Design the piece between a gearbox's ring housing, rear face at z = 0, and a 60 mm servo motor, face at z = 31.

- Ring housing: bore 53 H6, 8.5 mm deep; four M4 screws, 90° apart at z = -5, reach 6.8 mm inside it.
- Motor: pilot 50 j6, 3 mm high; M4×20 screws through a 9.3 mm flange, on 70 mm at 45°; outline 60 mm square, corners on 80 mm.
- Input bearing 17×30×7 at z = 2 to 9, then a 1.5 mm snap ring, 31 mm outside. Its shaft's 26 mm gear goes in from the motor side.
- A clamp on that shaft sweeps 41.5 mm, from z = 14 to 24.5. A 4 mm key must reach its screw from one side, 11 mm off the axis at z = 19.25, through an M8×1 plug hole.

Peak torque 15.3 Nm. Keep it light; 3,000 a year, with variants for other motors.

Variants rule out a casting die, and weight rules out steel, so this is 6061-T6 sawn from square bar, turned, and milled on its sides. The motor's pilot and the bearing seat are bored in one chucking, which keeps motor and gear on one line. The nose is turned from the other end, so the seat is held to a position zone of 0.02 mm on the nose's axis.

The nose is 52.99 mm and 8 mm long: it slides in and centres the input gear. The four radial threads carry 15.3 / (4 × 0.0265) = 144 N each.

Inside, the bores step up towards the motor. A 27.5 mm throat passes the 26 mm gear and leaves a shoulder for the bearing; the seat is 29.99 mm, a light press, with the snap ring's groove behind it. A 46 mm chamber gives the clamp about 2 mm all round. The pilot recess is 3.5 mm deep, so the motor seats on its flange. The motor threads are 12 mm deep. One side has the M8 × 1 hole in line with the clamp screw.

The part in CadQuery (millimetres):

```python
"""Motor adapter. z = 0 is the face on the ring housing; the nose points to -z.

Names that end in _AT are measured from the gearbox's front mounting face, which lies at z = -47.
"""

from math import radians, tan
import cadquery as cq

BODY = 60
FLANGE_LENGTH = 12.5
RING_LENGTH = 34.5
ADAPTER_LENGTH = 31
CORNER_CIRCLE = 80  # the adapter's corners lie on it
EDGE = 0.4  # broken edges
LEAD_IN = 0.5  # chamfer of seats and spigots
ROOT = 0.4  # radius of turned inside corners
RING_AT = FLANGE_LENGTH
ADAPTER_AT = RING_AT + RING_LENGTH
THREADS = {2.5: (0.45, 2.05), 4: (0.7, 3.3), 5: (0.8, 4.2), 8: (1, 7)}
DRILL_POINT = 118
MOUNT_ANGLE = 45
SNAP_RING = dict(t=1.5, width=2.3, gap=6)  # SB 30, without lugs
SNAP_GROOVE_DEPTH = 0.5
GROOVE_PLAY = 0.1  # a groove is this much wider than its ring
REAR_SEAT_D = 53
ADAPTER_NOSE_D = REAR_SEAT_D - 0.01  # h6: it slides in, and centres the input gear
ADAPTER_NOSE = 8
RADIAL_SCREWS = 4
RADIAL_THREAD = 4
RADIAL_SETBACK = 5  # ahead of the adapter
RADIAL_THREAD_DEPTH = 8
RADIAL_DRILL_DEPTH = 9.2
PILOT_D = 50.03  # F7
PILOT_DEPTH = 3.5
MOTOR_CIRCLE = 70
MOTOR_THREAD = 4
MOTOR_SCREWS = 4
MOTOR_THREAD_DEPTH = 12
MOTOR_DRILL_DEPTH = 14.5
IN_BEARING = (17, 30, 7)
IN_BEARING_AT = 49
IN_BORE_D = IN_BEARING[1] - 0.01  # M7
IN_GROOVE_D = IN_BEARING[1] + 2 * SNAP_GROOVE_DEPTH
THROAT_D = 27.5  # lets the shaft's 26 mm gear through
CHAMBER_D = 46  # room for the clamp
CHAMBER_DEPTH = 18.5
HUB_AT = 37.5
HUB_LENGTH = 35
SLEEVE_LENGTH = 11.5
CLAMP_WIDTH = 10.5
CLAMP_OFFSET = 11  # of the screw from the centre line
PLUG_THREAD = 8  # closes the key's way to the clamp screw, in the left side
PLUG_THREAD_DEPTH = 15  # through into the chamber
IN_SNAP_RING_AT = IN_BEARING_AT + IN_BEARING[2]
CLAMP_AT = HUB_AT + HUB_LENGTH - SLEEVE_LENGTH
CLAMP_SCREW_AT = CLAMP_AT + CLAMP_WIDTH / 2


def section(*corners):
    """The half section of a round piece, from (diameter, z) corners."""
    return cq.Workplane("XZ").polyline([(d / 2, z) for d, z in corners]).close()


def rims(piece, *places):
    """The circular edges about z at these (diameter, z)."""
    return piece.edges("%CIRCLE").filter(
        lambda e: any(abs(2 * e.radius() - d) < 1e-4 and (e.arcCenter() - cq.Vector(0, 0, z)).Length < 1e-4
                      for d, z in places))


def point_length(d):
    """The length of a drill's point."""
    return d / 2 / tan(radians(DRILL_POINT / 2))


def tapped_hole(size, depth, drill_depth):
    """A thread down from z = 0, with the drilled hole and its point below."""
    drill_d = THREADS[size][1]
    return section((0, 0), (size, 0), (size, -depth), (drill_d, -depth), (drill_d, -drill_depth),
                   (0, -drill_depth - point_length(drill_d))).revolve(360, (0, 0, 0), (0, 1, 0))


def groove_for(at, t):
    """From and to of the groove for a ring that lies between at and at + t."""
    return at - GROOVE_PLAY / 2, at + t + GROOVE_PLAY / 2


seat_from = IN_BEARING_AT - ADAPTER_AT
groove_from, groove_to = groove_for(IN_SNAP_RING_AT - ADAPTER_AT, SNAP_RING["t"])
floor, pilot_from = ADAPTER_LENGTH - CHAMBER_DEPTH, ADAPTER_LENGTH - PILOT_DEPTH

adapter = (
    cq.Workplane("XY")
    .rect(BODY, BODY)
    .extrude(ADAPTER_LENGTH)
    .intersect(cq.Workplane("XY").circle(CORNER_CIRCLE / 2).extrude(ADAPTER_LENGTH))
    .faces("<Z")
    .edges()
    .chamfer(EDGE)
    .union(cq.Workplane("XY").circle(ADAPTER_NOSE_D / 2).extrude(-ADAPTER_NOSE))
)
bore = section((0, -ADAPTER_NOSE), (THROAT_D, -ADAPTER_NOSE), (THROAT_D, seat_from), (IN_BORE_D, seat_from),
               (IN_BORE_D, floor), (CHAMBER_D, floor), (CHAMBER_D, pilot_from), (PILOT_D, pilot_from),
               (PILOT_D, ADAPTER_LENGTH), (0, ADAPTER_LENGTH)).revolve(360, (0, 0, 0), (0, 1, 0))
groove = cq.Workplane("XY", origin=(0, 0, groove_from)).circle(IN_GROOVE_D / 2).extrude(groove_to - groove_from)
adapter = adapter.cut(bore).cut(groove)

adapter = rims(adapter, (ADAPTER_NOSE_D, -ADAPTER_NOSE), (THROAT_D, -ADAPTER_NOSE), (IN_BORE_D, floor),
               (PILOT_D, ADAPTER_LENGTH)).chamfer(LEAD_IN)
adapter = rims(adapter, (ADAPTER_NOSE_D, 0), (CHAMBER_D, floor)).fillet(ROOT)
adapter = rims(adapter, (IN_BORE_D, seat_from), (PILOT_D, pilot_from)).fillet(ROOT / 2)

motor_hole = tapped_hole(MOTOR_THREAD, MOTOR_THREAD_DEPTH, MOTOR_DRILL_DEPTH).translate(
    (MOTOR_CIRCLE / 2, 0, ADAPTER_LENGTH))
for k in range(MOTOR_SCREWS):
    adapter = adapter.cut(motor_hole.rotate((0, 0, 0), (0, 0, 1), MOUNT_ANGLE + 360 * k / MOTOR_SCREWS))

radial_hole = (
    tapped_hole(RADIAL_THREAD, RADIAL_THREAD_DEPTH, RADIAL_DRILL_DEPTH)
    .rotate((0, 0, 0), (0, 1, 0), 90)
    .translate((ADAPTER_NOSE_D / 2, 0, -RADIAL_SETBACK))
)
for k in range(RADIAL_SCREWS):
    adapter = adapter.cut(radial_hole.rotate((0, 0, 0), (0, 0, 1), 360 * k / RADIAL_SCREWS))

access_hole = (
    tapped_hole(PLUG_THREAD, PLUG_THREAD_DEPTH, BODY / 2 - CLAMP_OFFSET)
    .rotate((0, 0, 0), (0, 1, 0), -90)
    .translate((-BODY / 2, CLAMP_OFFSET, CLAMP_SCREW_AT - ADAPTER_AT))
)
adapter = adapter.cut(access_hole)

result = adapter
```
